A small brushed motor drives a toy car's axle through a rubber belt. Needed: the pulley on the motor shaft, 200 a year, one in each car.

Distances are from the motor's front face along the shaft:

- The shaft is 2 mm across, knurled near its end, and 14.3 mm long.
- The belt's middle plane is at 12.2 mm.
- The belt is 1.5 mm wide and 1.2 mm thick, 70 Shore A, with about 0.41 N in each run and 159° of wrap.
- The driven pulley has a 23 mm pitch diameter and must turn 2.5 times slower.
- Torque is 1.1 mN·m running and 3.2 mN·m at stall; a new belt should not slip at stall.
- Speed reaches 2,700 rpm.

Dividing 23 by 2.5 gives a 9.2 mm pitch diameter. At stall the belt must then pull 3.2 / 4.6 = 0.70 N.

A flat groove would pass only about 0.41 N at a friction of 0.4. So the groove is a 40° vee, where the same belt passes about 0.75 N. Its floor is 1 mm wide and lies 0.5 mm below the belt, which keeps the load on the flanks.

The rim is 10 mm across and 3.6 mm wide, leaving lands of about 0.75 mm beside the groove to keep the belt in. Under the groove 2.5 mm of wall remains around the shaft.

I turn it from acetal bar. It is only pressed on, so it needs no glue, and the plastic stretches over the knurl without cracking. The bore is 1.98 mm, countersunk on the motor side, where the shaft enters.

CAD program (CadQuery, mm):

```python
"""Motor pulley. It stands on its outer face, 14 mm from the motor's front face; z runs towards the motor, and the shaft enters from the top."""

import math
import cadquery as cq

IN = 25.4
HUB_BORE = 5 / 64 * IN  # under 1% tight on the shaft, so that the knurl's crests do the gripping
LEAD_IN = 0.3
BELT_T = 1.2
MOTOR_PITCH_D = 9.2
PULLEY_W = 3.6
VEE_ANGLE, VEE_FLOOR = 40, 1  # the belt wedges between the grooves' flanks
VEE_CLEAR = 0.5  # from the belt down to the groove's floor
MOTOR_PULLEY_D = 10


def vee_groove(rim, pitch):
    """The corners (radius, half width) of a pulley's groove: at its floor and at the rim."""
    floor = (pitch - BELT_T) / 2 - VEE_CLEAR
    return (floor, VEE_FLOOR / 2), (rim / 2, VEE_FLOOR / 2 + (rim / 2 - floor) * math.tan(math.radians(VEE_ANGLE / 2)))


def groove_section(rim, pitch):
    (floor, narrow), (top, wide) = vee_groove(rim, pitch)
    return (
        cq.Workplane("XZ", origin=(0, 0, PULLEY_W / 2))
        .polyline([(floor, -narrow), (top, -wide), (top + 1, -wide), (top + 1, wide), (top, wide), (floor, narrow)])
        .close()
    )


pulley = (
    cq.Workplane("XY")
    .circle(MOTOR_PULLEY_D / 2)
    .extrude(PULLEY_W)
    .cut(groove_section(MOTOR_PULLEY_D, MOTOR_PITCH_D).revolve(360, (0, 0, 0), (0, 1, 0)))
    .faces(">Z")
    .workplane(origin=(0, 0, PULLEY_W))
    .cskHole(HUB_BORE, HUB_BORE + 2 * LEAD_IN, 90)
)

result = pulley
```
